First-time players need the rules in front of them. This plate carries them, flat on top of a game table beside the buttons.

1. The table has four holes for 2.9 mm screws, at the corners of a rectangle 100 mm across and 176 mm deep.
2. From the middle of that rectangle the table is free for 78 mm to the right, 100 mm to the left, 135 mm toward the player and 175 mm away.
3. Sleeves and forearms slide over it, and it is wiped down every day.
4. It should be easy to swap when the rules change.
5. 300 a year, each in a solid colour that doesn't wear off.

Nothing loads this plate, so wear and looks decide. Coloured acrylic sheet wipes clean and keeps its colour when scratched, and laser cutting lets the shop change the size without a tool. The daily wipe must be with soapy water, since alcohol can crack acrylic at its laser-cut edges and holes.

It measures 140 x 195 mm, which leaves 8 mm to the fittings on its right. The length puts 9.5 mm of material between each screw's centre and the near edge, enough to keep a brittle sheet from cracking there. Sideways the screws are 20 mm in.

I keep it to 3 mm, so that a sleeve meets only a low step, and round the corners to 6 mm so that they don't catch. The four 3.4 mm holes leave a 2.9 mm screw a little play, since acrylic must not be forced into place. Four screws out, and the next plate goes on.

A blank plate would tell nobody the rules, and letters printed on top would wear off under sleeves and the daily wipe. So the rules are six short lines in capitals 5 mm high, engraved 0.3 mm deep by the same laser and filled with water-based paint in a contrasting colour. Sleeves then slide over the letters and don't rub them off. When the rules change, only the list of lines in the program does.

The model, in build123d:

```python
"""Instruction plate."""

from build123d import *

SIDES = (-1, 1)
CLEAR = {3: 3.4, 4: 4.5, 5: 5.5, 6: 6.6, 8: 9, 10: 11, 12: 13.5}  # clearance holes, ISO 273 medium


def holes(points, d):
    with Locations(*points):
        Circle(d / 2, mode=Mode.SUBTRACT)


def grid(xs, ys):
    return [(x, y) for x in xs for y in ys]


def both(*values):
    return [s * v for v in values for s in SIDES]


CARD = (140, 195, 3)
CARD_SCREWS = grid(both(50), both(88))
RULES = ["1 INSERT COIN", "2 SELECT THEN START", "3 RIGHT ELBOW ON PAD", "4 LEFT HAND ON POST", "5 PUSH ITS ARM LEFT TO WIN", "6 RED BUTTON STOPS IT"]
RULES_AT, RULES_PITCH = (-52, 60), 24  # left end of the first line, and from line to line
FONT_SIZE, ENGRAVED = 7, 0.3  # capitals 5 high, filled with water-based paint

with BuildPart() as plate:
    with BuildSketch():
        RectangleRounded(CARD[0], CARD[1], 6)
        holes(CARD_SCREWS, CLEAR[3])
    extrude(amount=CARD[2])
    with BuildSketch(Plane.XY.offset(CARD[2])):
        for k, rule in enumerate(RULES):
            with Locations((RULES_AT[0], RULES_AT[1] - k * RULES_PITCH)):
                Text(rule, FONT_SIZE, align=(Align.MIN, Align.CENTER))
    extrude(amount=-ENGRAVED, mode=Mode.SUBTRACT)

result = plate.part
```
